- Frames and protects the touchscreen on a soldering robot's sloping front panel. 20 a year.
- Datum: centre of the glass, on the panel's front face; x right, y up the slope.
- The glass is 143 x 77 mm and stands 7 mm above the panel.
- The screen's 2.5 mm flange lies behind the 1.5 mm panel. Flange and panel share four M3 clearance holes at x ±78, y ±41.
- A 3 mm light pipe for the power lamp comes through at x -79.5, y 18.
- Free room on the panel: 100 mm to each side, 70 up, 55 down.
- Hands, flux and the odd dropped tool reach it. No fixings may show from the front.

The glass stands 7 mm proud, so the frame has to be a thick ring, not a folded bezel. I mill it from 8 mm aluminium plate, then tumble and powder coat it. The lamp's hole and the four threads are plugged for coating: at 0.06 to 0.1 mm a side, the coat would close the 3.1 mm hole to less than the 3 mm light pipe.

The face inside a 4 mm rim is sunk 1 mm. That puts it flush with the glass, and the rim takes a knock first. The window is 143.6 x 77.6 mm, 0.3 mm clear all round, with 2.5 mm corners for the cutter.

The screws come from behind. An M3 x 8 passes 2.5 mm of flange and 1.5 mm of panel, and leaves 4 mm in the frame. The threads are 5 mm deep and the hole goes to 6, which keeps 1 mm of skin under the sunk face. That needs a flat bottom: a common drill's point would run 0.75 mm deeper and leave only 0.25 mm. So I drill 5 mm deep at full width and finish to 6 with a 2.5 mm end mill. The same four screws hold screen and surround.

Outside it measures 186 x 104 mm, enough to cover the screw positions and the lamp's 3.1 mm hole.

CAD program (FreeCAD, mm):

```python
"""Screen surround. The origin is on the panel's front face, 2 mm up the slope from the centre of the glass; z points out of the panel."""

import math
from itertools import product as combinations
import FreeCAD as App
import Part
from FreeCAD import Vector

PITCH = {2: 0.4, 2.5: 0.45, 3: 0.5, 4: 0.7, 5: 0.8, 6: 1, 8: 1.25}
sheet = 1.5
screen_x, screen_s, glass_s = -37.5, 60, 58
surround_w, surround_h, surround_t, surround_rim, surround_dip = 186, 104, 8, 4, 1
glass_w = 143
glass_h = 77
screen_flange = 2.5
lamp_xs = (-117, 76)


def both(half, about=0):
    return (about - half, about + half)


def size(span):
    return span[1] - span[0]


def rounded_block(xs, ys, zs, radius):
    """A block between limits, with round upright corners."""
    block = Part.makeBox(size(xs), size(ys), size(zs), Vector(xs[0], ys[0], zs[0]))
    upright = [e for e in block.Edges if e.BoundBox.ZLength > size(zs) / 2]
    return block.makeFillet(radius, upright)


def tapped(d, length, grip, spots):
    """The threads for a set of screws; a blind one runs 1.5 pitches past the tip, and its drill 2 more."""
    pitch = PITCH[d]
    depth = math.ceil(2 * (length - grip + 1.5 * pitch)) / 2
    holes = []
    for x, y in spots:
        holes.append(Part.makeCylinder(d / 2, depth, Vector(x, y, 0)))
        holes.append(Part.makeCylinder((d - pitch) / 2, depth + 2 * pitch, Vector(x, y, 0)))
    return holes


screw_spots = combinations(both(78), both(41, glass_s - screen_s))

frame = rounded_block(both(surround_w / 2), both(surround_h / 2), (0, surround_t), 2)
frame = frame.cut(rounded_block(both(surround_w / 2 - surround_rim), both(surround_h / 2 - surround_rim), (surround_t - surround_dip, surround_t), 2.5))
frame = frame.cut(rounded_block(both(glass_w / 2 + 0.3), both(glass_h / 2 + 0.3, glass_s - screen_s), (0, surround_t), 2.5))
frame = frame.cut(Part.makeCylinder(3.1 / 2, surround_t, Vector(lamp_xs[0] - screen_x, lamp_xs[1] - screen_s, 0)))
for hole in tapped(3, 8, sheet + screen_flange, screw_spots):
    frame = frame.cut(hole)

result = frame.removeSplitter()
Part.show(result)
```
